Each foot of a toy robot rolls on two driven wheels with grippy tyres and two free ones; this is the free one. Its steel axle turns in bearings of its own, 14 mm above the floor. The axle's end offers a knurled seat 2.5 mm across and 5 mm long, with a shoulder at its inner end, 15.5 mm from the foot's centre plane. The wheel must stay on it without other parts.

It passes through an opening in the sole that runs from 15.1 to 21.1 mm from the centre plane. The robot weighs 10 N, and at worst one wheel carries it all. When the robot turns, these wheels are dragged sideways over hard floors and should resist as little as possible. Annual quantity: 400,000.

A turning robot scrapes this wheel sideways, so grip is unwanted. Acetal is hard, slippery and wears well, and needs no tyre. It is also tough enough to stay pressed on a knurl.

An axle 14 mm above the floor asks for a 28 mm wheel. It is 5 mm wide, as long as its seat, which leaves 0.4 mm to the opening inside and 0.6 mm outside. Both edges of the tread are bevelled, so that it slides over small joints in the floor.

The bore is 0.03 mm smaller than the seat, with a lead-in on the inner face, and the wheel is pushed on up to the shoulder.

A solid disc would sink and cool slowly. The outer face is therefore hollowed, leaving a web 1.8 mm thick, a rim of about 1.7 mm and a 7 mm hub over the whole width, where the press fit needs its length. The wheel leaves a simple two-part mould.

The model, in CadQuery:

```python
"""Idler wheel, about its own axis. x = 0 is its inner face, 15.5 mm from the foot's centre plane, and +x points outward."""

import math
import cadquery as cq

LEAD_IN = 0.3
PRESS = 0.03  # interference on the diameter of the axle's knurled seat


def tan(degrees):
    return math.tan(math.radians(degrees))


def turned(*profile):
    """A revolve about the x axis, from the corners (x, diameter) of a closed profile."""
    points = [(x, d / 2) for x, d in profile]
    return cq.Workplane("XY").polyline(points).close().revolve(360, (0, 0), (1, 0))


WHEEL_D = 28
WHEEL_W = 5
WHEEL_SEAT_D = 2.5
d = WHEEL_D

disc = turned(
    (0, 0),
    (0, d - 0.8),
    (0.6, d),
    (WHEEL_W - 0.5, d - 0.1),
    (WHEEL_W, d - 0.8),
    (WHEEL_W, 0),
)

# recess between the rim and the hub, with 2 degrees of draft on both walls
floor = 1.8
draft = 2 * (WHEEL_W - floor) * tan(2)
recess = turned(
    (floor, 7 + draft),
    (WHEEL_W, 7),
    (WHEEL_W, d - 3.4),
    (floor, d - 3.4 - draft),
)

# axle seat, with a lead-in at its mouth
seat_d = WHEEL_SEAT_D - PRESS
bore = turned(
    (0, 0),
    (0, seat_d + 2 * LEAD_IN),
    (LEAD_IN, seat_d),
    (WHEEL_W, seat_d),
    (WHEEL_W, 0),
)

result = disc.cut(recess).cut(bore)
```
